A robot's encoders keep their count from a small battery board, which a fitter must be able to change without opening the arm. This part closes the board's opening in a 4 mm steel plate and carries the board on its inner side. The opening is 50 x 88 mm, with M3 threads around it on 52 x 100 mm. The board measures 46 x 84 mm, has 3.2 mm holes on 38 x 76 mm, and lies 8 mm behind the door's outer face on M3 standoffs 8 mm long, which start flush with that face; both patterns share the opening's centre. The load is only the board's weight and the arm's motion. Forty a year are needed for dry workshops.

Board and door come out together: four screws, and the battery is in the fitter's hand.

The load is slight, so a flat 1.5 mm steel sheet is enough, laser-cut and powder-coated. At 64 x 112 mm it overlaps the opening by 7 mm at the sides and 12 mm at the ends, which covers the screw holes. The corners have a 4 mm radius.

Four 3.4 mm holes take the M3 screws. Four of 4.2 mm take the standoffs, which are pressed in. The board is then screwed on from its free side, and no screw for it shows outside or can be undone by mistake.

The part in CadQuery (millimetres):

```python
"""Battery door."""

import cadquery as cq

CLEAR = {3: 3.4, 4: 4.5, 5: 5.5, 6: 6.6, 8: 9, 10: 11}
DOOR = (64, 112)
DOOR_T = 1.5
DOOR_HOLES = (52, 100)
BOARD_HOLES = (38, 76)


def corners(u, v):
    return [(a * u / 2, b * v / 2) for a in (-1, 1) for b in (-1, 1)]


def plate(length, width, thickness, r, holes=(), centre=(0, 0)):
    """A rounded plate on z = 0; holes are (diameter, points)."""
    part = (
        cq.Workplane("XY")
        .center(*centre)
        .rect(length, width)
        .extrude(thickness)
        .edges("|Z")
        .fillet(r)
    )
    for d, points in holes:
        part = part.cut(cq.Workplane("XY").pushPoints(points).circle(d / 2).extrude(thickness))
    return part


result = plate(*DOOR, DOOR_T, 4, [(CLEAR[3], corners(*DOOR_HOLES)), (4.2, corners(*BOARD_HOLES))])
```
